This is the body of a small optical encoder. It holds the bearings of the code disc's spindle and the sensor board, true to each other.

Datum: the face on which the encoder sits on its mount, z toward the board. The mount has a 50 mm bore, 4 mm deep or more. Three cleats hold the body down; their brims occupy z 3 to 5 and reach in to 54.4 mm diameter.

Two 626 bearings (6 × 19 × 6) with a 1.5 mm spacer between their outer rings fill z −3 to 10.5. The spindle's 12 mm table starts at z 14.5, and the 20 mm disc's reading face is at z 17.7. The sensor hangs 1.05 below the board and needs a 0.75 gap.

The board is 56 across: three M3 screws at 30°, 150° and 270° and two 2 mm dowels at 0° and 180°, all on a 47 circle. Screws reach 6.4 below it. 1,500 rpm, 100 °C, 1,500 a year.

Everything here is round and must be concentric, so the frame is turned from 6061 bar, with the pilot and the bearing bore cut in one chucking.

The board's seat follows from the sensor: 17.7 + 0.75 + 1.05 = 19.5 mm. A room 40 mm wide, from z 13.5, gives the disc space and leaves the table 1 mm above the floor.

The bearing bore is 19.03 mm, which leaves a film for retaining compound, and ends at a shoulder 16 mm across that stops the rear outer ring.

Outside, the body is 58 mm with a groove 52 across from z 3 to 7. The cleats reach into it and press on the 3 mm flange below.

The M3 threads are 7.5 mm deep for 6.4 mm of screw. They stand 2 mm clear of the disc's room. Two reamed holes take the dowels 4 mm deep, and these, rather than the screws, place the sensor over its track.

The part in FreeCAD (millimetres):

```python
"""Encoder frame."""

import math
import FreeCAD as App
import Part
from FreeCAD import Vector

SLIP = 0.03  # off the shaft of a spigot or slip fit
TAP_DRILL = {3: 2.5, 4: 3.3, 5: 4.2, 6: 5, 8: 6.8}
PITCH = {3: 0.5, 4: 0.7, 5: 0.8, 6: 1, 8: 1.25}
DRILL_POINT = 140
ENCODER_D, ENCODER_PILOT, ENCODER_LIP, ENCODER_NECK = 58, 50, 3, 52  # 58 mm servo flange
ENCODER_L, ENCODER_ROOM_D, ENCODER_FLOOR, BOARD_CIRCLE = 19.5, 40, 13.5, 47
ENCODER_BEARING = (6, 19, 6)
BEARING_SPACER = (13, 19, 1.5)  # DIN 988, between the outer rings only, so that a spring washer on the spindle preloads both rows of balls
BOARD_PIN = (2, 6)
BOARD_PIN_DEPTH = 4
BOARD_ANGLES = (30, 150, 270)


def ring_of(circle, angles):
    """Places on a bolt circle."""
    return [(circle / 2 * math.cos(math.radians(a)), circle / 2 * math.sin(math.radians(a))) for a in angles]


BOARD_HOLES = ring_of(BOARD_CIRCLE, BOARD_ANGLES)
BOARD_PINS = ring_of(BOARD_CIRCLE, (0, 180))
ENCODER_SHOULDER, ENCODER_SEAT = 2 * ENCODER_BEARING[2] + BEARING_SPACER[2] - ENCODER_LIP, ENCODER_BEARING[1] + SLIP  # room for retaining compound
ENCODER_FRAME = dict(
    bore=(ENCODER_SEAT, -ENCODER_LIP, 0.5), pilot=(ENCODER_PILOT - SLIP, -ENCODER_LIP, 0.5), pilot_root=(ENCODER_PILOT - SLIP, 0), flange=(ENCODER_D, 0, 0.3),
    rim=(ENCODER_D, ENCODER_L, 0.3), room=(ENCODER_ROOM_D, ENCODER_L, 0.3), floor=(ENCODER_ROOM_D, ENCODER_FLOOR), lip=(16, ENCODER_FLOOR, 0.3),
    shoulder=(16, ENCODER_SHOULDER), bore_foot=(ENCODER_SEAT, ENCODER_SHOULDER))


def broken(before, corner, after):
    """A corner of a section as points: itself, or both ends of its chamfer."""
    here = Vector(corner[0] / 2, 0, corner[1])
    if len(corner) < 3:
        return [here]
    back, on = ((Vector(p[0] / 2, 0, p[1]) - here).normalize() for p in (before, after))
    return [here + back * corner[2], here + on * corner[2]]


def section(corners):
    """The half section of a turned piece, in the XZ plane."""
    ring = list(corners.values()) if isinstance(corners, dict) else corners
    points = [p for k, corner in enumerate(ring) for p in broken(ring[k - 1], corner, ring[(k + 1) % len(ring)])]
    return Part.Face(Part.makePolygon(points + points[:1]))


def turned(face):
    """The solid of a half section turned about the Z axis."""
    return face.revolve(Vector(0, 0, 0), Vector(0, 0, 1), 360)


def band(inside, outside, z0, z1):
    """The section of a plain ring or groove."""
    return section([(inside, z0), (outside, z0), (outside, z1), (inside, z1)])


def drilled(m, thread):
    """How deep the tap drill's full diameter goes for a thread of that length."""
    return thread + 2 * PITCH[m]


def blind(d, depth, thread=0):
    """The tool that leaves a blind hole from z = 0 downward, with the drill's point; with a thread, d is its size."""
    core, bottom = (TAP_DRILL[d], drilled(d, thread)) if thread else (d, depth)
    point = core / 2 / math.tan(math.radians(DRILL_POINT / 2))
    return turned(section([(0, 0), (d, 0), *([(d, -thread), (core, -thread)] if thread else []), (core, -bottom), (0, -bottom - point)]))


def tapped(m, thread):
    return blind(m, 0, thread)


frame = turned(section(ENCODER_FRAME))
frame = frame.cut(turned(band(ENCODER_NECK, ENCODER_D + 1, ENCODER_LIP, ENCODER_LIP + 4)))
for x, y in BOARD_HOLES:
    frame = frame.cut(tapped(3, 7.5).translated(Vector(x, y, ENCODER_L)))
for x, y in BOARD_PINS:
    frame = frame.cut(blind(BOARD_PIN[0], BOARD_PIN_DEPTH + 1).translated(Vector(x, y, ENCODER_L)))

result = frame
Part.show(result)
```
